The moving contact of a 32 A breaker pole rides on a swinging carrier. Datum: the carrier's pivot, pole open, x toward the arc chamber, y toward the fixed contact.

- Carrier: a 2.8 mm peg at (8.3, -5) on which the arm turns, and a 2.4 mm post at (3.6, -6.2) to rest on when open. The carrier swings up to 23.8° while closing and rests at 22°.
- Spring: 2.9 mm inside, 4 mm outside, pressing down at (5.1, 2.5) with 8.7 N open and 13 N closed. It must open the pole and give at least 4 N at the contact.
- Fixed contact: its face is centred at (22.2, 6.5).
- A striker 4 mm across comes down at x = 16, first to turn the latch that holds the pole closed, then to knock the arm open.
- An arc runner's face stands at x = 33.8; the arc must pass to it.
- Two 2.3 mm braids are welded on near (3.5, -0.4).
- The arm runs in a gap 1.8 mm wide. 1,500,000 a year.

All the work lies in one plane and the gap is narrow, so a flat blank does the job. I stamp it from 1.5 mm copper and plate it with silver for the contact.

The spring bears between the two pivots. It pushes the whole carrier open, and once the contacts meet it turns the arm about its peg instead. Closed, it acts about 4.4 mm from the peg and the contact about 13.1 mm, so 13 x 4.4 / 13.1 gives 4.4 N. A tab 2 mm wide stands inside the spring and keeps it in place.

The nose is rounded to 1.8 mm radius, so it can roll and wipe on the fixed contact. Its neck carries 32 / (3.6 x 1.5) = 5.9 A/mm².

Below the nose a tail runs on to x = 31, 2.8 mm from the runner, and leads the arc across. The upper edge between peg and nose is left clear for the striker.

The part in CadQuery (millimetres):

```python
"""Contact arm. The main spring bears between the carrier's pivot and the arm's: it opens the pole, and presses the closed contact."""

import cadquery as cq

PEG_R = 1.2
ARM_AT, ARM_T, NOSE_AT, NOSE_R = cq.Vector(8.3, -5), 1.5, cq.Vector(22.3, -1), 1.8
SEAT_AT = cq.Vector(5.1, 2.5)
ANVIL = [(NOSE_AT.x - NOSE_R, -2.1), (14, -0.95)]  # the striker meets this edge of the arm once it has turned the latch

side = cq.Workplane("XY", origin=(0, 0, -ARM_T / 2))

arm = (
    side.polyline([
        (SEAT_AT.x - 2.4, SEAT_AT.y), (SEAT_AT.x - 2.4, ARM_AT.y), (5.2, ARM_AT.y), (5.8, -8.8), (13, -8.8), (16, -7), (31, -7), (31, -4.8),
        (NOSE_AT.x + NOSE_R, NOSE_AT.y - 2), (NOSE_AT.x + NOSE_R, NOSE_AT.y), (NOSE_AT.x - NOSE_R, NOSE_AT.y), *ANVIL,
        (SEAT_AT.x + 1.85, -1.7), (SEAT_AT.x + 1.85, SEAT_AT.y),
    ])
    .close()
    .extrude(ARM_T)
    .edges("|Z")
    .edges(cq.selectors.BoxSelector((0, -10, -ARM_T), (40, -1.5, ARM_T)))
    .fillet(0.8)
)
nose = side.moveTo(NOSE_AT.x, NOSE_AT.y).circle(NOSE_R).extrude(ARM_T)
seat = side.moveTo(SEAT_AT.x, SEAT_AT.y).rect(2, 4).extrude(ARM_T).edges("|Z").fillet(0.7)
pivot = side.moveTo(ARM_AT.x, ARM_AT.y).circle(PEG_R + 0.25).extrude(ARM_T)

result = arm.union(nose).union(seat).cut(pivot)
```
